Design the cross member that joins the left and right posts of a machine's electrical cabinet. One kind serves at three levels, front and rear.

- Posts: S235 square tube, 50.8 mm with a 4.8 mm wall, 868.4 mm apart in the clear.
- Heights above the posts' feet: sheet floors lie on the members at 50.8 and 1287.4 mm, and the roof at 1685 mm. At the front, sheet walls fill the openings from 50.8 to 1236.6 and from 1287.4 to 1634.2 mm.
- Rear: two doors leave most of this side without a bracing panel. Their latches hook behind the lower and middle members, 50.8 mm in from the posts' rear faces. Above the doors, a cover's flat gasket seals on posts and members together.
- Load: the middle floor with its gas equipment weighs about 26 kg; let two members carry it.
- For indoor use.
- Yearly need: 60.

With doors at the rear, that side keeps its shape mainly through stiff corners between posts and cross members. I therefore use a closed square tube, welded to the posts, and not a flat bar or an angle.

The section is 50.8 mm square. Its depth puts the inner face exactly where the latches hook, and its outer face flush with the posts, so the gasket finds one plane once the joints under it are dressed: the posts' edges are rounded to 6 mm, and the weld must fill the groove that this leaves at each end of the member and be ground flush. Its height fills the space between the sheet walls.

The 4.8 mm wall is that of the posts: one stock section of S235 serves both, and the two sides of each weld take heat alike. Load does not decide it. Half of 26 kg is about 130 N, so 130 × 0.868 / 8 = 14 N m, and on a section modulus of about 12 cm³ this is roughly 1 MPa.

Each piece is sawn square to 868.4 mm. There are no holes, so it fits at all six places and either way round.

The part in CadQuery (millimetres):

```python
"""Cabinet tie."""

import cadquery as cq

TUBE_R = 6
CAB_HALF = 485
CAB_TUBE = 50.8
CAB_WALL = 4.8
CAB_TIE_L = 2 * (CAB_HALF - CAB_TUBE)


def box_tube(w, h, wall, length, r=TUBE_R):
    """Along z."""
    outer = cq.Workplane("XY").rect(w, h).extrude(length).edges("|Z").fillet(r)
    bore = (
        cq.Workplane("XY")
        .rect(w - 2 * wall, h - 2 * wall)
        .extrude(length)
        .edges("|Z")
        .fillet(r - wall)
    )
    return outer.cut(bore)


result = box_tube(CAB_TUBE, CAB_TUBE, CAB_WALL, CAB_TIE_L)
```
